At the tail of a racing drone, this part carries the GPS module, the radio receiver and its aerial.

Datum: midway between two standoffs, 5 mm across, at x = ±12.5; y toward the tail.

- The standoffs are free over 16 mm, measured from the bottom plate's inner face toward the sky. The neighbours above and below hold whatever fills that length.
- A bumper round the plate's end reaches back to y = 6.7, flush with that inner face.
- The top plate ends at y = 4.8; the GPS must look past it at the sky.
- GPS: 20 x 20 x 7 mm. Receiver: 11 x 18 x 4 mm, taped under it with 1 mm foam.
- Aerial: a T whose crossbar has a sleeve 38 mm long and 4.6 mm thick, with a stem of 8 mm. It lies square across the craft.
- Carried mass is about 11 g. The tail hits the ground in crashes.
- 3,000 a year; no tools to fit the units.

Everything here should snap in and survive a tail strike, which suits one TPU moulding.

Two sleeves slip over the standoffs. They are 16 mm long, so the neighbours trap them and no screw is needed. Webs 2.8 mm thick join them to a box behind.

The box opens toward the sky. Its depth is the sum of its contents: 1.5 mm for the mouth, 7 for the GPS, 1 for foam, 4 for the receiver and 1.5 for the floor, or 15 mm. The GPS snaps past a 1 mm lip all round. The box starts 1 mm inside the plate's inner face, which clears the bumper, and the GPS lies wholly behind the top plate.

Two forks hold the aerial in closed eyes, bored 0.2 mm under its sleeve so that they grip. The eyes lie at y = 35.5, where the 8 mm stem ends in a notch in the box's rear wall. The forks bend apart to thread the aerial. The eyes need side pins in the mould.

The part in CadQuery (millimetres):

```python
"""Tail mount. Deck on z = 0: sleeves for the tail standoffs, a box for receiver and GPS, and two forks with closed eyes for the T aerial.
The sky is toward -z, and z = 0 lies 1 mm inside the bottom plate's inner face. y counts from the craft's centre, so the brief's datum is at y = 88.5."""

import cadquery as cq

ARM_T = 6
POST_X, POST_D = 12.5, 5
TAIL_POST_Y = 88.5
MOTOR_H = 20
MOTOR_STUD = 13
DRAFT, WALL, SOFT_PLAY = 1, 1.5, 0.1
EYE_D = 8.2
EYE_BORE = POST_D + SOFT_PLAY
GPS_LIP = 1
TAIL_BOX, TAIL_BOX_Y, TAIL_BOX_H, TAIL_DROP = (23.6, 23.6), 105.5, 15, 1
TAIL_WINDOW, TAIL_WINDOW_Y, TAIL_WINDOW_DEEP, STEM_SLOT = (13.6, 16), 100, 4.5, (4.4, 7)
FORK = [(3.5, 116), (11.6, 112), (12.2, 118.5), (17, 128.5), (16, 131.5), (12.8, 131.5), (9.5, 124)]
FORK_SIDE = [(110, 0), (117.5, 0), (122, 3.8), (126, 3.8), (132, 1), (132, -2), (127.5, -4.5), (121, -5.5), (116, -11), (110, -11)]
FORK_SLOT, FORK_SLOT_AT, FORK_SLOT_ANGLE = (4.4, 1.8), (8.8, 119), 60
SQUEEZE = 0.2  # the eyes are bored so much under the aerial's sleeve
GPS, FOAM_TAPE, RECEIVER = (20, 20, 7), (10, 15, 1), (11, 18, 4)
T_SLEEVE = 38
T_SLEEVE_D = 4.6
T_Y = 124
Z_SEAT = MOTOR_STUD
Z_ARM = Z_SEAT + MOTOR_H
Z_BOTTOM = Z_ARM + ARM_T
Z_TAIL = Z_BOTTOM - TAIL_DROP
Z_RECEIVER = Z_TAIL - WALL - RECEIVER[2]
Z_GPS = Z_RECEIVER - FOAM_TAPE[2] - GPS[2]


def pair(x, y):
    return [(-x, y), (x, y)]


def outline(points, radius):
    """A polygon with round corners."""
    return cq.Sketch().polygon(points + points[:1]).vertices().fillet(radius).reset()


def rounded(width, height, radius):
    """A rectangle with round corners."""
    return cq.Sketch().rect(width, height).vertices().fillet(radius).reset()


def drafted(shape, reach):
    """A prism from z = 0 to reach, narrowing on its way."""
    return cq.Workplane("XY").placeSketch(shape).extrude(reach, taper=DRAFT)


TAIL_POSTS = pair(POST_X, TAIL_POST_Y)


def tail_openings():
    """The window over the receiver, a notch for the T aerial's stem and coax, and a slot in each fork."""
    slots = (
        cq.Workplane("XY", origin=(*FORK_SLOT_AT, -TAIL_WINDOW_DEEP))
        .slot2D(*FORK_SLOT, angle=FORK_SLOT_ANGLE)
        .extrude(2 * TAIL_WINDOW_DEEP, taper=-DRAFT)
    )
    window = (
        cq.Workplane("XY", origin=(0, TAIL_WINDOW_Y, -TAIL_WINDOW_DEEP))
        .placeSketch(rounded(*TAIL_WINDOW, 1))
        .extrude(2 * TAIL_WINDOW_DEEP, taper=-DRAFT)
    )
    notch = (
        cq.Workplane("XY", origin=(0, TAIL_BOX_Y + TAIL_BOX[1] / 2, -TAIL_WINDOW_DEEP))
        .rect(*STEM_SLOT)
        .extrude(2 * TAIL_WINDOW_DEEP, taper=-DRAFT)
    )
    return slots.union(slots.mirror("YZ")).union(window).union(notch)


def gps_pocket():
    """From the box's mouth at z = 0: a lead-in, a lip all round, and the room for GPS and receiver."""
    seat, room = Z_GPS - Z_TAIL + TAIL_BOX_H, [side + 2 * SOFT_PLAY for side in GPS[:2]]
    lead_in = cq.Workplane("XY").placeSketch(rounded(*room, 1 + GPS_LIP)).extrude(GPS_LIP, taper=45)
    lip = (
        cq.Workplane("XY", origin=(0, 0, GPS_LIP))
        .placeSketch(rounded(*[side - 2 * GPS_LIP for side in room], 1))
        .extrude(seat - GPS_LIP)
    )
    chamber = (
        cq.Workplane("XY", origin=(0, 0, seat))
        .placeSketch(rounded(*room, 1))
        .extrude(TAIL_BOX_H - WALL - seat, taper=DRAFT / 2)
    )
    return lead_in.union(lip).union(chamber)


fork_side = (
    cq.Workplane("YZ")
    .placeSketch(outline(FORK_SIDE, 2).push([(T_Y, 0)]).circle((T_SLEEVE_D - SQUEEZE) / 2, mode="s").reset())
    .extrude(T_SLEEVE / 2)
)
fork = drafted(outline(FORK, 1), 5).union(drafted(outline(FORK, 1), -TAIL_BOX_H)).intersect(fork_side)

sleeve = cq.Workplane(
    obj=cq.Solid.makeCone(EYE_D / 2 - 0.2, EYE_D / 2, TAIL_BOX_H, cq.Vector(POST_X, TAIL_POST_Y, -TAIL_BOX_H))
).union(cq.Workplane("XY", origin=(POST_X, TAIL_POST_Y, 0)).circle(EYE_D / 2).extrude(TAIL_DROP))

# web from sleeve to box
web = (
    cq.Workplane("XY", origin=(POST_X - 2.5, TAIL_POST_Y + 4.5, 0))
    .rect(2.8, 5)
    .extrude(-TAIL_BOX_H, taper=DRAFT)
)

box = (
    cq.Workplane("XY", origin=(0, TAIL_BOX_Y, 0))
    .placeSketch(rounded(*TAIL_BOX, 2))
    .extrude(-TAIL_BOX_H, taper=DRAFT / 2)
)

half = fork.union(sleeve).union(web)
mount = (
    half.union(half.mirror("YZ"))
    .union(box)
    .cut(gps_pocket().translate((0, TAIL_BOX_Y, -TAIL_BOX_H)))
    .cut(tail_openings())
    .cut(cq.Workplane("XY").pushPoints(TAIL_POSTS).circle(EYE_BORE / 2).extrude(2 * TAIL_BOX_H, both=True))
)

result = mount
```
